- Holds a plastic strip, on which film is cut, level beside a battery cell. It must be set to the cell's thickness and locked.
- Zero is on the riser's upright face, at the level of the strip's underside in the normal setting, in the middle of the strip's width.
- Riser: two M5 threads in that face, 90 mm apart, 16.5 mm below zero.
- Strip: 130 mm wide. Its four M4 screws stand 11 and 29 mm out from the riser's face, 56 mm either side of the middle, and reach 5 mm below its underside.
- Adjustment: 3.5 mm down and 11 mm up.
- Room: the machine's base lies 41.5 mm below zero.
- Load: a roller presses down on the strip with 55 N, at most 42 mm out from the riser's face.
- Used indoors and dry; 60 wanted each year.

The strip needs a level shelf held by an upright face, which is what stock angle offers. At 60 a year, a 130 mm length of 35 x 35 x 5 mm aluminium angle is sawn off, its slots are milled and its threads tapped, and it is tumbled and anodised.

Two slots 90 mm apart let it rise and fall. Each is 5.5 mm wide for M5 and 3.5 + 11 = 14.5 mm between centres, so its ends limit the setting. At the highest setting a 10 mm washer reaches 32.5 mm down the leg, still fully on its 35 mm. At the lowest, the leg clears the base by 3 mm.

The shelf has four M4 threads right through its 5 mm, so the strip's screws end flush below.

The upright leg is weakest across the slots: 55 × 39.5 / (119 × 5² / 6) = 4.4 MPa, which is little for 6061-T6.

CAD program (CadQuery, mm):

```python
"""Strip bracket. Its slots give the cutting strip the same range of height as the roller.

Drawn upside down: X runs out from the riser's face and Y runs down from the strip's underside.
"""

import cadquery as cq

CLEAR = {2: 2.4, 3: 3.4, 4: 4.5, 5: 5.5, 6: 6.6}
STRIP_W = 130
BRACKET_LEG = 35
BRACKET_T = 5
BRACKET_SPAN = 90
BRACKET_DOWN = 16.5
STRIP_SCREW_XS, STRIP_SCREW_Y = (11, 29), 56  # outside the film
SLOT_L = 50
CLAMP_SPAN = 28
LIFT, DROP = (SLOT_L - CLAMP_SPAN) / 2, 3.5  # up and down, for cells 11.5 to 26 thick; SLOT_L and CLAMP_SPAN are the slots and screw spacing of the roller's mounting
SIDES = (-1, 1)
BRACKET_TAPS = [(x, s * STRIP_SCREW_Y) for s in SIDES for x in STRIP_SCREW_XS]


def angle(x_leg, y_leg, t, width):
    """An L about its outer corner."""
    return (
        cq.Workplane("XY")
        .polyline([(0, 0), (x_leg, 0), (x_leg, t), (t, t), (t, y_leg), (0, y_leg)])
        .close()
        .extrude(width / 2, both=True)
    )


slots = (
    cq.Workplane("YZ")
    .center(BRACKET_DOWN + (LIFT - DROP) / 2, 0)
    .rarray(1, BRACKET_SPAN, 1, 2)
    .slot2D(LIFT + DROP + CLEAR[5], CLEAR[5])
    .extrude(BRACKET_T)
)
taps = cq.Workplane("XZ").pushPoints(BRACKET_TAPS).circle(4 / 2).extrude(-BRACKET_T)

bracket = angle(BRACKET_LEG, BRACKET_LEG, BRACKET_T, STRIP_W).cut(slots).cut(taps)

result = bracket
```
